- Holds a breaker pole's pawl; 6 degrees clockwise must free it.
- Datum: axle centre, pole mid-plane; x to the rail, y to the lower terminals, z to the cover.
- Axle 2 mm, free from z = 1.0 to 6.05.
- Pawl (z = -1 to 1) presses outward, 16 N; corner at radius 8.2, 108 degrees, edge sloping 24 degrees.
- Rest stop: 2.7 mm post at (-0.8, -5.5). Return spring round the axle, 4.7 mm bore.
- Neighbouring poles' 2.1 mm pins enter from either side at radius 11.1, 106 degrees; 3.2 degrees free each way.
- Contact arm (z = -1 to 1) pivots at (9.6, -2.6); the latch must knock it open.
- Closed, all this stands 21.6 degrees counterclockwise. Then a 2 mm striker at (8.8, 8.0), z = 0, moves 3.5 mm toward -y, and a bimetal, tip (11.1, -10.3), z = -3.5 to 3.5, bows 2.6 mm toward -y. A live braid lies below z = 1.65.
- Indoor humidity. 1,500,000 yearly.

Three triggers must turn one part, so a 2 mm plate at z = 2.3 to 4.3 carries an arm for each.

- **Material:** PBT-GF30 V0, injection moulded. It takes up little water, so a bite of only 0.86 mm keeps its size.
- **Tooth:** it hangs down to z = -1.3, across the pawl's whole thickness. The pin slot's boss backs it from z = 1.1 up; just below, 16 x 1.1 / (2.5 x 1.2² / 6) = 29 N/mm². Its face is undercut by about 3 degrees, so the pawl's push doesn't work it loose.
- **Heel:** it reaches down to z = -1. The striker hits its +y side, and its -y side then drives the arm open.
- **Finger:** it passes 0.65 mm above the braid, goes round the bimetal's tip and hooks behind it, overlapping the strip by 1.2 mm in depth.
- **Pin slot:** 3.35 x 2.4 mm. (3.35 - 2.1) / 2 on an 11.1 mm radius gives the 3.2 degrees. Over two latches that exceeds 6 degrees, so one lets go before it drags the next.
- **Hub:** 4.8 mm long with a 2.15 mm bore. The spring sits round it and pushes on a 1.8 mm peg.

The model, in build123d:

```python
"""Latch."""

from math import cos, radians, sin
from build123d import *

def polar(r, angle, about=(0, 0)):
    return about[0] + r * cos(radians(angle)), about[1] + r * sin(radians(angle))


DRAFT = 0.6
EYE_D = 2.15
PEG_R = 0.9
LATCH_PEG = (6, 1.2)
POST_AT = (-0.8, -5.5)
POST_R = 1.4
LATCH_Z = (2.3, 4.3)
LATCH_HUB = (1.1, 5.9)
LATCH_BOSS = 5.3
ARM_Z = 1
TOOTH = [polar(8.5, 98), polar(9.7, 98), polar(9.7, 114), polar(8.15, 114)]  # greased; bites 6 degrees and is undercut by 3
HEEL = [(9.3, 2.5), (13, 1.8), (13, 3.5), (9.6, 4.4)]  # takes the striker's blow and, once unlatched, hammers the arm open
FINGER = [(0.8, -3), (6, -7.8, 1), (3.2, -15.2, 1), (7.5, -16.2, 0.6), (10.8, -15.45, 0.4), (5.9, -14.1), (8.8, -6.7, 1), (5, -2)]
COUPLER_R = 11.1
COUPLER_AT = 106
COUPLER_SLOT = (3.35, 2.4)
CUT = Mode.SUBTRACT


def outline(corners):
    """A face from its corners; a third number rounds one."""
    with BuildSketch() as sketch:
        Polygon(*[corner[:2] for corner in corners], align=None)
        for x, y, radius in [corner for corner in corners if len(corner) == 3]:
            fillet(sketch.vertices().sort_by_distance((x, y))[0], radius)
    return sketch.face()


def disc(at, radius):
    return Face(Wire.make_circle(radius, Plane(origin=at)))


def oblong(length, width):
    with BuildSketch() as slot:
        SlotOverall(length, width, rotation=90)
    return slot.face()


def straight(face, z0, z1, mode=Mode.ADD):
    extrude(Pos(0, 0, z0) * face, z1 - z0, dir=(0, 0, 1), mode=mode)


def prism(face, z0, z1, mode=Mode.ADD):
    """Extrudes a face from z0 to z1, narrowing by the draft."""
    solid = Solid.extrude(Pos(0, 0, z0) * face, (0, 0, z1 - z0))
    sides = [side for side in solid.faces() if abs(side.normal_at().Z) < 0.5]
    add(solid.draft(sides, Plane((0, 0, z0), z_dir=(0, 0, z1 - z0)), DRAFT), mode=mode)


under, top = LATCH_Z
lug, eye = POST_AT[0] - POST_R + 0.05, Rot(0, 0, COUPLER_AT) * Pos(COUPLER_R, 0)
with BuildPart() as latch:
    straight(outline([*HEEL, (0.8, 3, 1), *TOOTH[1:], (-3, 2), (-4, -6.3), (lug, -6.3), (lug, -3), *FINGER]), under, top)
    prism(outline(TOOTH), under, -ARM_Z - 0.3)
    prism(outline(HEEL), under, -ARM_Z)
    for face, z in ((disc((0, 0), 2.1), LATCH_HUB[1]), (eye * oblong(*[size + 1.8 for size in COUPLER_SLOT]), LATCH_BOSS)):
        straight(face, LATCH_HUB[0], z)
    straight(disc(LATCH_PEG, PEG_R), top, top + 1.6)
    straight(eye * oblong(*COUPLER_SLOT), LATCH_HUB[0], LATCH_BOSS, CUT)  # a coupler enters from each side
    Hole(EYE_D / 2)

result = latch.part
```
